Inner frame of a turning camera head; 20,000 yearly. Origin: pan axis on the shelf; x rearward, y right, z up, mm.

- Housing: 76 square inside; bosses end at z 34: (25,32.3), (32,−31), (−32,31), (−9.5,−32.3); 2.9 mm screws (switches 1.7).
- Pan bearings: 19×5, from z 12.5 and z 19.
- Pan motor: face z 19, 9 mm boss (−31.1,−14.5), ears (−26.2,−33.1), (−20.2,1.3).
- Worm bearings: axis y 10, z 35.75; 16×5 from x 9.3, 13×5 from x −15.4.
- Worm housing, landing at z 35.75: screws (−12.9,28.2), (11.8,28.2), (−12.9,−1.8), (5,−22); 2.4 mm pegs (−12.9,20.5), (11.8,−3).
- Board, z 41: (−21.2,15.2), (−32.5,4.3).
- Switches hang from z 15: (−33.2,22.9), (22.9,−33.2); 2 mm holes 6.5 apart, radially at 135° and −45°.
- Base's stop walls: radii 30.2–32.6, 27–40.5° and 49.5–63°, top z 14; contact at ±92.5° pan.
- Gear below: top z 13.8, outer radius 29.4, hollow at radii 0–13 and 15–26; its leaf, the switches' cam, reaches radius 43.2 at 45°.

Loads: 1.03 N m on pan bearings, 63 N along worm.

So many seats at different heights suit one moulding. PA6-GF30 keeps it stiff under the bearing loads.

The floor is 2 mm thick and 75.4 mm square, 0.3 mm inside the housing all round. A rim and ribs stiffen it down to z 15, clear of the gear. A hub on the pan axis holds both bearings against a ledge between them; the tipping moment loads each with 1030/6.5 = 158 N. Twelve crush ribs in each seat, 0.2 mm high, give as the moulding's size scatters.

Two saddles 2.4 mm thick cradle the worm's bearings from below, with the parting at the worm's axis. Beams 1.6 mm thick tie three of the worm housing's four posts to the corner towers, so the 63 N thrust reaches the housing and does not bend the posts. The fourth, at (−12.9,−1.8), has no beam: its foot is one with the hub, and the worm housing ties its top to the others. Posts and towers are cored from below to keep walls even.

Two curved walls under the floor meet the base's stops end on. Each switch gets a moulded peg and one screw.

The part in build123d (millimetres):

```python
"""Chassis. Carries the pan bearings, both drives and the board; in the product's heights."""

import math
from build123d import *

def sin(angle):
    return math.sin(math.radians(angle))


def cos(angle):
    return math.cos(math.radians(angle))


def tan(angle):
    return math.tan(math.radians(angle))


def polar(radius, angle, aside=0.0):
    """The point at a radius and an angle, moved anticlockwise by aside."""
    return (radius * cos(angle) - aside * sin(angle), radius * sin(angle) + aside * cos(angle))


PAN_RANGE = (-90, 90)
PAN_OVERRUN = 2.5
WALL = 2
DRAFT = 1
RIB_DRAFT = 0.6
RIB_T = 1.3
LEAD_IN = 0.3
BOSS_D, PILOT_D, PILOT_MOUTH_D, CLEAR_D = 5.8, 2.3, 2.4, 3.3  # for ST2.9 tapping screws
SEAT_PRESS = 0.09  # on the diameter of a moulded seat for a bearing or bush
CRUSH_COUNT, CRUSH_R, CRUSH_H = 12, 1, 0.2  # ribs in a ball bearing's seat, which give as the moulding's size scatters
RING_H = 5.3
DECK_TOP = RING_H + WALL
LEAF_ANGLE = 45  # where the cam of the pan switches stands
PAN_STOP_RS = (30.2, 32.6)
BASE_STOP_ANGLES = (4.5, 18)
PLINTH = 80
TOWERS, TOWER_TOP = [(25, 32.3), (32, -31), (-32, 31), (-9.5, -32.3)], 34  # chassis screws
TILT_Z = 59.5
PAN_MODULE = 0.6
PAN_TEETH = 96
PINION_TEETH = 18
PAN_EASE = 0.1  # added to the centre distance, for the mouldings' scatter
LEAF_HEAD_D = 4
LEAF_R = 41.2
PINION_ANGLE, PAN_MOTOR_TURN = 205, 80
PINION_AT = polar(PAN_MODULE * (PAN_TEETH + PINION_TEETH) / 2 + PAN_EASE, PINION_ANGLE)
PAN_BEARING = (10, 19, 5, 12.9)  # 6800: bore, outside, width, inner ring
PAN_BEARING_ZS = (12.5, 19)
HUB_R, HUB_TOP = 11.5, PAN_BEARING_ZS[1] + PAN_BEARING[2]
FLOOR_Z, FLOOR_TOP, FLOOR_GAP, CHASSIS_RIB_Z = 17, 19, 0.3, 15
CHASSIS_CORNER_R, CHASSIS_RIB_ANGLES, CHASSIS_RING_R = 9, (0, 90, 135, 180, 270, 315), 28
SADDLE_T, BEAM_T, BEAM_TOP = 2.4, 1.6, 32  # saddles under the worm's bearings, and beams from the tilt drive's posts to the towers
TOWER_D, TOWER_WELL_D = 9.8, 6.6
EAR_BOSS_Z, POST_PILOT_H, BOARD_POST_CORE_D, FOOT_POST_CORE_D = 13.3, 8, 3.4, 3
WIRE_NOTCHES, WIRE_NOTCH_W, WIRE_NOTCH_DEPTH = [(180, -11.5), (270, 10.5)], 4, 6  # side and place along it; the leads lie in with their plugs on
FLOOR_WINDOWS, FLOOR_WINDOW_D = [polar(21, 25), polar(21, -22), polar(21, 247)], 10
PAN_STOP_SPAN, PAN_STOP_Z = 13, 9
TILT_MODULE = 1.25
WHEEL_TEETH = 26
WORM_PITCH_D = 15
WHEEL_R = TILT_MODULE * WHEEL_TEETH / 2
TILT_CENTRES = WHEEL_R + WORM_PITCH_D / 2
WORM_Y, WORM_Z = 10, TILT_Z - TILT_CENTRES
NEAR_BEARING, NEAR_X = (8, 16, 5, 10.6), 9.3  # 688: it takes the thrust under a ceiling
FAR_BEARING, FAR_X = (6, 13, 5, 8.2), -10.4  # 686: it takes the thrust on a shelf
NEAR_END, FAR_END = NEAR_X + NEAR_BEARING[2], FAR_X - FAR_BEARING[2]
SADDLES = [((NEAR_X + NEAR_END) / 2, NEAR_BEARING), ((FAR_X + FAR_END) / 2, FAR_BEARING)]
FOOT_SCREWS = [(SADDLES[1][0], 28.2), (SADDLES[0][0], 28.2), (SADDLES[1][0], -1.8), (5, -22)]
FRAME_PEGS = [(SADDLES[1][0], 20.5), (SADDLES[0][0], -3)]
FRAME_PEG_D = 2.4
FRAME_PEG_PLAY = 0.3
PAN_MOTOR = dict(can=28, high=19, offset=8, ears=35, shaft=10, box=17)
MOTOR_BOSS_D = 9
SWITCH_T = 5.8
SWITCH_HOLE_PITCH = 6.5
SWITCH_HOLE_D = 2
SWITCH_PILOT_D = 1.3
SWITCH_PAD_W = 4
PLUNGER_X = -1.5
PLUNGER_PRESSED = 5.3  # the cam's face above the switch's holes at the end of travel; the switch opens at 5.5
BOARD_Z = 41
BOARD_POSTS = [(-21.2, 15.2), (-32.5, 4.3)]
CORED_POSTS = [(at, BOARD_Z, BOARD_POST_CORE_D) for at in BOARD_POSTS] + [(at, WORM_Z, FOOT_POST_CORE_D) for at in FOOT_SCREWS]  # of the chassis, with their tops
DOWN = (Align.CENTER, Align.CENTER, Align.MAX)


def fan(inner, outer, span, middle=0.0):
    """A piece of a ring."""
    a, b = middle - span / 2, middle + span / 2
    with BuildSketch() as ring:
        with BuildLine():
            ThreePointArc(polar(outer, a), polar(outer, middle), polar(outer, b))
            Line(polar(outer, b), polar(inner, b))
            ThreePointArc(polar(inner, b), polar(inner, middle), polar(inner, a))
            Line(polar(inner, a), polar(outer, a))
        make_face()
    return ring.sketch


def turned(*points):
    """A solid of revolution about z from (radius, z) points."""
    with BuildPart() as body:
        with BuildSketch(Plane.XZ):
            Polygon(*points, align=None)
        revolve(axis=Axis.Z)
    return body.part


def post(d, z_from, z_to, draft=RIB_DRAFT):
    """A drafted round post: d at z_from, thinner toward z_to."""
    thin = d / 2 - abs(z_to - z_from) * tan(draft)
    return turned((0, z_from), (d / 2, z_from), (thin, z_to), (0, z_to))


def rib(start, end, t, z_from, z_to):
    """A drafted rib between two points: t at z_from, thinner toward z_to."""
    with BuildPart() as wall:
        with BuildSketch(Plane.XY.offset(z_from)):
            SlotCenterPoint((Vector(start) + Vector(end)) / 2, end, t)
        extrude(amount=z_to - z_from, taper=RIB_DRAFT)
    return wall.part


def ear_places(motor):
    return [(side * motor["ears"] / 2, -motor["offset"], 0) for side in (-1, 1)]


def xy(location):
    return (location.position.X, location.position.Y)


PAN_MOTOR_PLACE = Pos(*PINION_AT, FLOOR_TOP) * Rot(0, 0, PAN_MOTOR_TURN - 180) * Rot(180, 0, 0)
PAN_EARS = [xy(PAN_MOTOR_PLACE * Pos(at)) for at in ear_places(PAN_MOTOR)]
WORM_PLACE = Pos(0, WORM_Y, WORM_Z) * Rot(0, 90, 0) * Rot(0, 0, 90)  # z along the worm, y up
PAN_ENDS = [(LEAF_ANGLE - PAN_RANGE[0], 1), (LEAF_ANGLE - PAN_RANGE[1], -1)]  # the leaf at each end of travel, and the way it came
PAN_SWITCH_R, PAN_SWITCH_ASIDE = LEAF_R + PLUNGER_X, LEAF_HEAD_D / 2 + PLUNGER_PRESSED
PAN_STOP_TURN = PAN_OVERRUN + BASE_STOP_ANGLES[1] + PAN_STOP_SPAN / 2 - math.degrees((FLOOR_Z - DECK_TOP) * tan(RIB_DRAFT) / PAN_STOP_RS[0])
PAN_SWITCH_SCREWS, PAN_SWITCH_PEGS = ([polar(PAN_SWITCH_R + side * SWITCH_HOLE_PITCH / 2, angle, way * PAN_SWITCH_ASIDE) for angle, way in PAN_ENDS]
                                      for side in (-1, 1))


def pan_stop(span, middle, z_from, z_to):
    """A curved wall that takes the blow along its length; it is thinner toward z_to."""
    inner, outer = PAN_STOP_RS
    with BuildPart() as wall:
        for z in (z_from, z_to):
            thin = abs(z - z_from) * tan(RIB_DRAFT)
            with BuildSketch(Plane.XY.offset(z)):
                add(fan(inner + thin, outer - thin, span - 2 * math.degrees(thin / inner), middle))
        loft(ruled=True)
    return wall.part


size, corner = PLINTH - 2 * (WALL + FLOOR_GAP), CHASSIS_CORNER_R
seat, hub_foot = (PAN_BEARING[1] - SEAT_PRESS) / 2, PAN_BEARING_ZS[0]
right_front, right_rear, left_front, left_rear = FOOT_SCREWS
with BuildPart() as chassis:
    with BuildSketch(Plane.XY.offset(FLOOR_Z)):
        RectangleRounded(size, size, corner)
    extrude(amount=FLOOR_TOP - FLOOR_Z, taper=DRAFT)
    with BuildSketch(Plane.XY.offset(CHASSIS_RIB_Z)):  # rim, ribs and the pads of the pan switches
        RectangleRounded(size, size, corner)
        RectangleRounded(size - 2 * RIB_T, size - 2 * RIB_T, corner - RIB_T, mode=Mode.SUBTRACT)
        add(fan(CHASSIS_RING_R - RIB_T, CHASSIS_RING_R, 270, 45))
        for angle in CHASSIS_RIB_ANGLES:
            Rectangle(size / 2 if angle % 90 == 0 else CHASSIS_RING_R - 0.5, RIB_T, rotation=angle, align=(Align.MIN, Align.CENTER))
        for angle, way in PAN_ENDS:
            with Locations(polar(PAN_SWITCH_R, angle, way * PAN_SWITCH_ASIDE)):
                SlotCenterToCenter(SWITCH_HOLE_PITCH, SWITCH_PAD_W, rotation=angle)
    extrude(amount=FLOOR_Z - CHASSIS_RIB_Z)
    add(post(2 * HUB_R, FLOOR_TOP, HUB_TOP))
    add(post(2 * HUB_R, FLOOR_Z, hub_foot))
    with Locations(*TOWERS):
        add(post(TOWER_D, FLOOR_TOP, TOWER_TOP, DRAFT))
    with Locations(*FOOT_SCREWS):
        add(post(BOSS_D + 0.3, FLOOR_TOP, WORM_Z))
    with Locations(*FRAME_PEGS):
        add(post(FRAME_PEG_D + FRAME_PEG_PLAY + 2 * RIB_T, FLOOR_TOP, WORM_Z))
    with Locations(*BOARD_POSTS):
        add(post(BOSS_D + 0.4, FLOOR_TOP, BOARD_Z))
    add([rib(a, b, SADDLE_T, FLOOR_TOP, WORM_Z) for a, b in ((left_front, right_front), (FRAME_PEGS[1], right_rear))])
    add([rib(a, b, BEAM_T, FLOOR_TOP, BEAM_TOP) for a, b in ((TOWERS[2], right_front), (right_front, right_rear), (right_rear, TOWERS[0]), (left_rear, TOWERS[1]))])
    add(rib(left_rear, (0, 0), BEAM_T, FLOOR_TOP, HUB_TOP))
    for x, bearing in SADDLES:
        with Locations(WORM_PLACE * Pos(0, 0, x)):
            Cylinder(bearing[1] / 2, bearing[2], mode=Mode.SUBTRACT)
    with Locations(*PAN_EARS):
        add(post(BOSS_D, FLOOR_Z, EAR_BOSS_Z))
    add([pan_stop(PAN_STOP_SPAN, angle + way * PAN_STOP_TURN, FLOOR_Z, PAN_STOP_Z) for angle, way in PAN_ENDS])
    with Locations(*[(*at, CHASSIS_RIB_Z) for at in PAN_SWITCH_PEGS]):
        Cylinder(SWITCH_HOLE_D / 2 - 0.05, SWITCH_T / 2, align=DOWN)
    with Locations(*PAN_SWITCH_SCREWS):
        Hole(SWITCH_PILOT_D / 2)
    add(turned((0, hub_foot), (seat + LEAD_IN, hub_foot), (seat - 1, hub_foot + 1 + LEAD_IN), (seat - 1, HUB_TOP - 1 - LEAD_IN), (seat + LEAD_IN, HUB_TOP), (0, HUB_TOP)),
        mode=Mode.SUBTRACT)
    with BuildSketch(*[Plane.XY.offset(z) for z in PAN_BEARING_ZS]):  # bearing seats
        Circle(seat + CRUSH_H)
        with PolarLocations(seat + CRUSH_R, CRUSH_COUNT):
            Circle(CRUSH_R, mode=Mode.SUBTRACT)
    extrude(amount=PAN_BEARING[2], mode=Mode.SUBTRACT)
    with Locations(*TOWERS):
        add(post(TOWER_WELL_D, CHASSIS_RIB_Z, TOWER_TOP - WALL), mode=Mode.SUBTRACT)
        Hole(CLEAR_D / 2)
    for place, top, d in CORED_POSTS:
        with Locations(place):
            add(post(d, CHASSIS_RIB_Z, top - POST_PILOT_H, DRAFT), mode=Mode.SUBTRACT)
            add(post(PILOT_MOUTH_D, top, top - POST_PILOT_H), mode=Mode.SUBTRACT)
    with Locations(*FRAME_PEGS):
        add(post(FRAME_PEG_D + FRAME_PEG_PLAY, WORM_Z, FLOOR_TOP), mode=Mode.SUBTRACT)
    with Locations(*PAN_EARS):
        Hole(PILOT_D / 2)
    with BuildSketch(Plane.XY.offset(CHASSIS_RIB_Z)):
        with Locations(PINION_AT):
            Circle(MOTOR_BOSS_D / 2 + 0.1)
        for side, along in WIRE_NOTCHES:
            with Locations(polar(size / 2, side, along)):
                SlotOverall(2 * WIRE_NOTCH_DEPTH, WIRE_NOTCH_W, rotation=side)
        with Locations(*FLOOR_WINDOWS):
            Circle(FLOOR_WINDOW_D / 2)
    extrude(amount=FLOOR_TOP - CHASSIS_RIB_Z, mode=Mode.SUBTRACT)

result = chassis.part
```
